A cover is needed for the flight electronics on top of a crop sprayer's body, 200 a year. It sits on a flat deck and must cover a round hatch of 180 mm and, on the same centre, a sprung shelf 72 mm wide and 210 mm long whose equipment reaches 33 mm above the deck. The deck is 2.5 mm thick, and four M3 threads, in standoffs under its 3.2 mm holes, lie on a radius of 122 mm, at 30, 150, 210 and 330 degrees from the shelf's cross axis. Other screw heads begin at a radius of 145 mm. It lives in sun, rain and spray mist, and comes off whenever someone works on the wiring.

Sun and a run of 200 point to ASA sheet, vacuum formed over one raised tool, then trimmed and drilled. An injection mould would be hard to justify for this number.

The shape is a six-sided dome with a 2 mm wall, 268 mm over its rounded corners and 75 mm high. The lower sides lean in by 5 degrees, so the part releases from the tool. Edges above the base have a 5 mm outside radius, which keeps the sheet from thinning at sharp corners. The sheet would also thin at a sharp corner between wall and flange. This corner has a radius of 3 mm on the tool side and so 1 mm outside, which stays clear of the screw heads, 2.4 mm from the wall. At the ends of the shelf the wall stays more than 8 mm clear, room for it to move on its springs.

The screws lie opposite flat sides, which are 117 mm from the centre. There a flange out to 136 mm radius carries the 3.4 mm holes and stays inside the other screw heads. The flange is cut off at 119 mm on the two sides without screws.

The part in build123d (millimetres):

```python
"""Canopy."""

from functools import cache
from math import atan2, cos, degrees, pi, radians, sin, tan
from build123d import *

CANOPY_BASE, CANOPY_SHOULDER, CANOPY_TOP = 135, 129.5, 76
SHOULDER_H, CANOPY_H, CANOPY_WALL, CANOPY_EDGE, CANOPY_FOOT = 53, 75, 2, 5, 3
FLANGE_R, FLANGE_FLAT = 136, 119
CANOPY_SCREW_R, CANOPY_SCREW_ANGLES, CANOPY_HOLE_D = 122, (30, 150, 210, 330), 3.4
UP = (0, 0, 1)


def polar(angle, x, y=0):
    """The point x along and y beside the ray at that angle."""
    a = radians(angle)
    return (x * cos(a) - y * sin(a), x * sin(a) + y * cos(a))


def facing(point, way):
    """A place whose z points that way."""
    return Plane(origin=point, z_dir=way).location


CANOPY_HOLES = [polar(a, CANOPY_SCREW_R) for a in CANOPY_SCREW_ANGLES]


def rod(diameter, start, way, length, mode=Mode.ADD):
    """A cylinder from a point, added to the part in hand."""
    add(facing(start, way) * Solid.make_cylinder(diameter / 2, length), mode=mode)


def drill(diameter, start, way, depth):
    rod(diameter, start, way, depth, Mode.SUBTRACT)


@cache
def canopy_form(inset=0):
    """The faceted dome, or what lies that far inside it."""
    lean, slope = (atan2(run * cos(pi / 6), rise) for run, rise in (
        (CANOPY_BASE - CANOPY_SHOULDER, SHOULDER_H), (CANOPY_SHOULDER - CANOPY_TOP, CANOPY_H - SHOULDER_H)))
    with BuildPart() as dome:
        with BuildSketch():
            RegularPolygon(CANOPY_BASE * cos(pi / 6) - inset / cos(lean), 6, major_radius=False)
        extrude(amount=CANOPY_H - inset, taper=degrees(lean))
        with BuildSketch():
            RegularPolygon(CANOPY_SHOULDER * cos(pi / 6) + SHOULDER_H * tan(slope) - inset / cos(slope), 6, major_radius=False)
        extrude(amount=CANOPY_H - inset, taper=degrees(slope), mode=Mode.INTERSECT)
        fillet([e for e in dome.edges() if e.center().Z > 1], CANOPY_EDGE - inset)
    return dome.part


def canopy_flange():
    with BuildSketch() as flange:
        Circle(FLANGE_R)
        Rectangle(3 * FLANGE_R, 2 * FLANGE_FLAT, mode=Mode.INTERSECT)
    return flange.sketch


outside, inside, flange = canopy_form(), canopy_form(CANOPY_WALL), canopy_flange()
with BuildPart() as canopy:
    add(outside)
    extrude(flange, CANOPY_WALL)
    add(inside, mode=Mode.SUBTRACT)
    # The corner of wall and flange has the tool's radius below, and above it what the sheet's thickness leaves
    for side, radius in enumerate((CANOPY_FOOT, CANOPY_FOOT - CANOPY_WALL)):
        fillet(canopy.faces().filter_by(Axis.Z).sort_by(Axis.Z)[side].inner_wires()[0].edges(), radius)
    for x, y in CANOPY_HOLES:
        drill(CANOPY_HOLE_D, (x, y, 0), UP, CANOPY_WALL)

result = canopy.part
```
